This piece clamps the leathers of a small syringe piston on their rod, and takes the pull of up to 80 N when the syringe fills. The datum is its face on the leather, a cup 1.5 mm thick with a 1.5 mm inner heel radius, in a 32 mm bore. The rod has an M5 thread that starts exactly at the datum and ends 9.8 mm ahead of it; behind the datum it is a plain 5 mm shank. Leather sets in use, so the clamp must be able to follow it by at least 1 mm. A 2.5 mm thin nut, 8 mm across flats, locks it from the front. It lives in warm water and oil, and the owner must be able to turn it with a simple tool. 1,200 a year.

If the plate is itself the nut, one piece both clamps and backs the leather. It is turned from free-cutting brass, tapped M5, and tumbled.

The rod's thread stops at the leather, so a plain tapped hole would jam there as soon as the leather set. A 5.1 mm counterbore, 1.2 mm deep, lets the plate move on over the shank. The 6.5 mm height still leaves 5.3 mm of thread, and the rod shows enough beyond it for the lock nut.

The flange is 28 mm across, which leaves 2 mm a side for 1.5 mm leather and its swelling. Its edge is rounded by 1.5 mm to fit the cup's heel. Two 2.5 mm holes, 2 mm deep on a 20 mm circle, take a pin spanner, which still reaches them with the nut in place on the 10 mm hub.

CAD program (CadQuery, mm):

```python
"""Front plate."""

import cadquery as cq

bore = 32  # as drawn over the mandrel
screw_d = 5
leather = 1.5
cup_heel = 1.5
plate_d = bore - 2 * (leather + 0.5)  # leaves the leather room to swell
plate_t, plate_hub_d, plate_blend, plate_edge = 3.5, 10, 1, 0.5
front_plate_h = 6.5
plate_hole = 5.1
take_up = 1.2  # counterbore that lets the front plate follow the leather as it sets
pin_hole_d, pin_hole_l, pin_circle = 2.5, 2, 20  # for a pin spanner


def plate(height, hole):
    """A piston plate; z = 0 bears on the leather."""
    r, hub_r = plate_d / 2, plate_hub_d / 2
    return (
        cq.Workplane("XZ")
        .moveTo(0, 0)
        .lineTo(r - cup_heel, 0)
        .tangentArcPoint((r, cup_heel), relative=False)
        .lineTo(r, plate_t - plate_edge)
        .lineTo(r - plate_edge, plate_t)
        .lineTo(hub_r + plate_blend, plate_t)
        .tangentArcPoint((hub_r, plate_t + plate_blend), relative=False)
        .lineTo(hub_r, height - plate_edge)
        .lineTo(hub_r - plate_edge, height)
        .lineTo(0, height)
        .close()
        .revolve(360, (0, 0, 0), (0, 1, 0))
        .faces(">Z").workplane()
        .hole(hole)
    )


result = (
    plate(front_plate_h, screw_d)
    .faces("<Z").workplane()
    .hole(plate_hole, take_up)
    .copyWorkplane(cq.Workplane("XY", origin=(0, 0, plate_t)))
    .polarArray(pin_circle / 2, 0, 360, 2)
    .hole(pin_hole_d, pin_hole_l)
)
```
